In a small sample robot, a cantilever carries the rail on which two specimen trays slide sideways. It starts at the face of an upright plate, whose three M4 screw holes lie 24 and 9 mm below and 9 mm above the rail's centre line, 4 mm in front of the rail's mounting face. The 12 mm wide rail is 218 mm long and has nine M3 holes at 25 mm pitch, the middle one 110 mm from the upright. At 220 mm a motor plate closes the free end, with M4 holes 8 mm below and 9 mm above the rail line, again 4 mm in front of the mounting face.

Motor, plate and trays weigh less than 1 kg; the trays' middle reaches 281 mm out. The trays should sag by less than 0.05 mm. One robot goes into each of 60 instruments a year.

Sag decides the section. A plain bar 8 mm thick and 45 mm high, standing on edge, has a second moment of 60,750 mm⁴. With 10 N at 281 mm, reckoned as if the bar ran on that far, it drops by 0.018 mm, well inside the limit.

The bar is milled from 6061 plate, which gives the rail a flat seat and the two ends square faces. Nothing is gained by pockets or ribs in so small a piece.

The rail's M3 threads go right through the 8 mm. The M4 threads for upright and motor plate run lengthwise into the ends, in the middle of the thickness, so 2 mm of metal remains on each side. Three screws hold the loaded root and two the motor plate.

Sideways the bar is softer: a 10 N push at the tip moves it by about 0.3 mm.

The part in CadQuery (millimetres):

```python
"""Beam. It runs from the upright at x = 0 towards -x; y counts from its front face and z from its underside. The rail lies on the back face, y = 8, with its centre line at z = 30."""

import cadquery as cq

UPRIGHT_T = 8
BEAM_L, BEAM_T, BEAM_H, BEAM_Z = 220, 8, 45, 255
TRAY_RAIL_Z = 285
END_PLATE_T = 6
PITCHES = {4: 0.7}
RAIL_PITCH = 25
RAIL_HOLES = int((BEAM_L - 2 - 10) // RAIL_PITCH) + 1


def tapped(body, plane, points, d, depth):
    """A thread sunk along the plane's -z; its core hole is three pitches deeper."""
    pitch = PITCHES[d]
    holes = cq.Workplane(plane).pushPoints(points)
    core = holes.circle(round(d - pitch, 1) / 2).extrude(-depth - 3 * pitch)
    thread = holes.circle(d / 2).extrude(-depth)
    return body.cut(core).cut(thread)


beam = cq.Workplane("XY").box(BEAM_L, BEAM_T, BEAM_H, centered=False).translate((-BEAM_L, 0, 0))

# Beam screws, M4x16 through the upright
upright_end = cq.Plane(origin=(0, BEAM_T / 2, 0), xDir=(0, 1, 0), normal=(1, 0, 0))
beam = tapped(beam, upright_end, [(0, z) for z in (6, 21, 39)], 4, 16 + 2 * PITCHES[4] - UPRIGHT_T)

# End plate screws, M4x14 through the end plate
plate_end = cq.Plane(origin=(-BEAM_L, BEAM_T / 2, 0), xDir=(0, -1, 0), normal=(-1, 0, 0))
beam = tapped(beam, plate_end, [(0, z) for z in (22, 39)], 4, 14 + 2 * PITCHES[4] - END_PLATE_T)

# Tray rail screws, M3 right through the beam
rail_holes = (
    cq.Workplane("XZ", origin=(-BEAM_L / 2, 0, TRAY_RAIL_Z - BEAM_Z))
    .rarray(RAIL_PITCH, 1, RAIL_HOLES, 1)
    .circle(3 / 2)
    .extrude(-BEAM_T)
)
result = beam.cut(rail_holes)
```
